Every position of a 24-place vacuum manifold is shut or throttled by its own stopcock, of which this is the fixed half: a cartridge plugs in on top, by Luer slip or lock, and the outlet plugs 6.3 mm deep into a hub below by Luer slip, all to ISO 80369-7. Measured from the point where the upright flow axis crosses the plug's level axis, an oiled HDPE plug enters from the front with a sealing band 4 mm wide and 10.69 ± 0.05 mm in diameter centred there, tapering 2% to the rear, a 9.6 mm neck, a 10.5 mm snap bead from 5.65 mm behind, and two opposite 50° lugs from 3.35 to 5.65 mm in front, one of which, seen from the front with the plug shut, starts 20° above level on the right; it must seal 68 kPa without rubber and turn 90° anticlockwise to open. A finger pushes the plug's lever down with up to 15 N at 11 mm to the side and 8.5 mm in front, neighbours stand 20 mm away, and 12,000 a year meet water, alcohols and acetonitrile.

With no rubber allowed, the barrel itself must press on the plug. Its bore is 10.59 mm at the flow axis, 0.1 mm under the band, and its wall only 1.2 mm, so it gives instead of jamming. Bore and band are each held to ±0.05 mm, so the press runs from 0 to 0.2 mm. A pair at the loose end may leak, so every stopcock is tried for torque and leaks once its plug is in. Ahead of the band it opens to 11 mm, so only the band rubs.

Medical PP suits the sample, and 12,000 a year pay for a mould. It opens along the barrel, so the sealing bore has no seam; slides form the Luer socket and cone.

A 9.85 mm lip at the rear lets the 10.5 mm bead snap through and holds it. Two notches of 140° in the front edge give the 50° lugs their 90° of travel.

The socket drains through a funnel into a 2 mm way. The outlet cone is 10 mm long, with a 0.4 mm radius at its root.

At the hub's mouth the cone is 4.35 mm thick with a 2.3 mm bore. A 15 N push, 13.9 mm off its axis, gives 208 / 7.4 = 28 MPa, close to PP's yield, so the user steadies the body.

The model, in CadQuery:

```python
"""Stopcock body."""

from math import cos, radians, sin, tan
import cadquery as cq

DRAFT, ROOT_R = 1, 0.4  # of moulded plastics
LUER_TAPER, LUER_TIP, LUER_MOUTH, LUER_LENGTH = 0.06, 3.97, 4.3, 7.6
SOCKET_D, LUG_D, LUG_W, LUG_H = 6.2, 7.8, 3, 1  # outside of a moulded socket, with two lugs for a Luer lock
BARREL_D, BARREL_L, INLET_H, NECK_D, NECK_L, OUTLET_L = 13, 11, 17.5, 5.6, 11, 10
PLUG_D = 10.7
PLUG_TAPER = 0.02
WAY_D = 2
FUNNEL = 2.5
BAND_W = 4
MOUTH_D = 11
CATCH_D = 9.85
CATCH_W = 1
STOPS_AT, STOP_ANGLE, STOP_H, COCK_TURN = (20, 200), 50, 2.3, 90  # two lugs in notches of the barrel, away from the neighbours' levers


def turned(plane, profile):
    """A round piece from (diameter, height) points, about the plane's y axis."""
    points = [(0, profile[0][1])] + [(d / 2, h) for d, h in profile] + [(0, profile[-1][1])]
    return cq.Workplane(plane).polyline(points).close().revolve(360, (0, 0, 0), (0, 1, 0))


def drafted(d0, length):
    """The diameter of a moulded round at this length from its wide end."""
    return d0 - 2 * tan(radians(DRAFT)) * length


def lock_lugs(top):
    """The two lugs at the mouth of a Luer socket."""
    return (
        cq.Workplane("XY")
        .workplane(offset=top - LUG_H)
        .circle(LUG_D / 2)
        .extrude(LUG_H)
        .intersect(cq.Workplane("XY").box(2 * LUG_D, LUG_W, 4 * top))
    )


def sector(d, start, angle, z0, z1):
    """A slice of a disc, for the stopcock's stop."""
    a, b, c = [
        (d / 2 * cos(radians(t)), d / 2 * sin(radians(t)))
        for t in (start, start + angle / 2, start + angle)
    ]
    return (
        cq.Workplane("XZ")
        .workplane(offset=z0)
        .moveTo(0, 0)
        .lineTo(*a)
        .threePointArc(b, c)
        .close()
        .extrude(z1 - z0)
    )


end, floor, floor_d = BARREL_L / 2, INLET_H - LUER_LENGTH, LUER_MOUTH - LUER_TAPER * LUER_LENGTH
tip = -NECK_L - OUTLET_L

body = turned("XZ", [
    (LUER_TIP, tip),  # Luer male
    (LUER_TIP + LUER_TAPER * OUTLET_L, -NECK_L),
    (NECK_D, -NECK_L),
    (NECK_D, 0),
    (SOCKET_D, 0),
    (SOCKET_D, INLET_H),
])
body = (
    body.edges("%CIRCLE")
    .filter(lambda e: LUER_MOUTH < 2 * e.radius() < NECK_D)
    .fillet(ROOT_R)  # the cone's root
    .union(lock_lugs(INLET_H))
)

# the barrel lies along y, with its mouth at -y
barrel = turned("XY", [
    (drafted(BARREL_D, end), -end),
    (BARREL_D, 0),
    (drafted(BARREL_D, end), end),
])
cavity = turned("XY", [
    (MOUTH_D, -end),
    (drafted(MOUTH_D, end - BAND_W / 2), -BAND_W / 2),
    (PLUG_D - PLUG_TAPER * (end - BAND_W / 2), -BAND_W / 2),
    (PLUG_D - PLUG_TAPER * (BARREL_L - CATCH_W), end - CATCH_W),
    (CATCH_D, end - CATCH_W),
    (CATCH_D, end),
])
body = body.union(barrel).cut(cavity)
for at in STOPS_AT:
    body = body.cut(sector(2 * BARREL_D, at, COCK_TURN + STOP_ANGLE, end - STOP_H, end))

way = turned("XZ", [
    (LUER_MOUTH, INLET_H),  # Luer female, for the cartridge
    (floor_d, floor),
    (WAY_D, floor - FUNNEL),  # drains the socket
    (WAY_D, 0),
    (WAY_D - PLUG_TAPER * tip, tip),
])

result = body.cut(way)
```
